A slot nut fixes brackets to aluminium profile. This part carries its two threads and houses a sprung ball that holds the nut in place before the screws go in. Depths run into the slot from the underside of its lips; lengths run from midway between the screws.

- Slot: mouth 8.2 mm, lips 4.5 mm thick; 20 mm wide below them, with 45° walls down to a floor 7 mm or more wide at 7.75 mm.
- The part enters on edge anywhere along the slot, rolls level and centres itself in the mouth.
- Two M4 screws at ±8.5 mm on the centre line, each pulling up to 5 kN towards the mouth.
- Ball: 5 mm, midway between the screws, centre at 5.8 mm, pushed outwards with 2 N, captive. Pressed in 1.7 mm, it is flush with the part's back.
- Spring: 4.5 mm outside, seated at 0.2 mm.
- Length: 35 mm at most.
- Occasional condensation.
- 100,000 a year.

One section from end to end suits cold-drawn bar, so the die makes the whole outline and only holes and cuts remain. Mild steel S235 is ductile enough to stake and is zinc plated against condensation.

The bar is 7.2 mm thick to pass the 8.2 mm mouth on edge, and 13 mm wide to catch the lips. Shallow R30 flanks taper to a narrow back, because a rectangle would hit the 45° walls. A 7.7 x 0.6 mm step centres it in the mouth.

At 29 mm long, the centre-line section beside the holes sees about 180 MPa at 5 kN a screw, below the 235 MPa yield. The through threads keep 5.7 mm of full thread between countersinks.

The ball's pocket is 5.1 mm wide, with a flat floor 0.8 mm thick for the spring. Once the ball is in, the rim is staked to 4.74 mm, catching the ball by 0.13 mm a side. It runs out on the flanks, so two arcs do the holding.

CAD program (build123d, mm):

```python
"""Body. The nut itself. Until it is staked, its mouth is as wide as the pocket.

Z runs into the slot from the step's face; the underside of the lips is at Z = STEP_HEIGHT.
"""

from math import sqrt
from build123d import *

LENGTH = 29
WIDTH = 13
HEIGHT = 7.2
STEP_WIDTH = 7.7
STEP_HEIGHT = 0.6  # with HEIGHT, sets how far the slot's floor presses the ball in
FLAT_WIDTH = 4
EDGE_HEIGHT = 0.6  # from the shoulder up to the flank
FLANK_RADIUS = 30  # kept shallow, to clear the slot's walls as the nut rolls in
BLEND_RADIUS = 1.5  # from the flank into the flat
EDGE_RADIUS = 0.4
STEP_RADIUS = 0.3
ROOT_RADIUS = 0.2
END_BREAK = 0.15
THREAD = 4
THREAD_SPACING = 17
COUNTERSINK = 4.8  # 90 degrees; the same on the step side
THREAD_XS = (-THREAD_SPACING / 2, THREAD_SPACING / 2)
BALL = 5
BALL_PROUD = 1.7  # also its stroke; +-0.1, gauged on every nut, which leaves the rim a catch of 0.1 to 0.17 a side
POCKET = 5.1  # flat-bottomed
FLOOR = 0.8  # under the pocket
RIM_DEPTH = 0.5  # of the staked rim
BALL_Z = HEIGHT + BALL_PROUD - BALL / 2
MOUTH = 2 * sqrt((BALL / 2) ** 2 - (HEIGHT - BALL_Z) ** 2)  # the rim closes onto the ball and stops it


def section():
    """Section of the drawn bar: step, shoulders, convex flanks and the flat on the back."""
    step, root = (STEP_WIDTH / 2, 0), (STEP_WIDTH / 2, STEP_HEIGHT)
    edge, foot = (WIDTH / 2, STEP_HEIGHT), (WIDTH / 2, STEP_HEIGHT + EDGE_HEIGHT)
    crest = (FLAT_WIDTH / 2, HEIGHT)
    radii = {step: STEP_RADIUS, root: ROOT_RADIUS, edge: EDGE_RADIUS, foot: EDGE_RADIUS, crest: BLEND_RADIUS}
    with BuildSketch() as sketch:
        with BuildLine():
            Polyline(crest, (0, HEIGHT), (0, 0), step, root, edge, foot)
            RadiusArc(crest, foot, FLANK_RADIUS)
        make_face()
        for corner, radius in radii.items():
            fillet(sketch.vertices().sort_by_distance(corner)[0], radius)
        mirror(about=Plane.YZ)
    return sketch.sketch


mouth = MOUTH

with BuildPart() as body:
    with BuildSketch(Plane.YZ):
        add(section())
    extrude(amount=LENGTH / 2, both=True)
    fillet(body.faces().filter_by(Axis.X).edges(), END_BREAK)
    # Threads, countersunk on the back and on the step
    for z, outward in ((HEIGHT, 1), (0, -1)):
        with Locations(*[Plane((x, 0, z), z_dir=(0, 0, outward)) for x in THREAD_XS]):
            CounterSinkHole(THREAD / 2, COUNTERSINK / 2, HEIGHT, counter_sink_angle=90)
    # Ball pocket; a hollow punch, shaped to the back, closes the rim into a conical seat
    # that runs out on the flanks. The punch's faint mark is left off
    with BuildSketch(Plane.XY.offset(FLOOR)):
        Circle(POCKET / 2)
    extrude(amount=HEIGHT - RIM_DEPTH - FLOOR, mode=Mode.SUBTRACT)
    with BuildSketch(Plane.XZ):
        Polygon((0, HEIGHT - RIM_DEPTH), (POCKET / 2, HEIGHT - RIM_DEPTH), (mouth / 2, HEIGHT), (0, HEIGHT),
                align=None)
    revolve(axis=Axis.Z, mode=Mode.SUBTRACT)

result = body.part
```
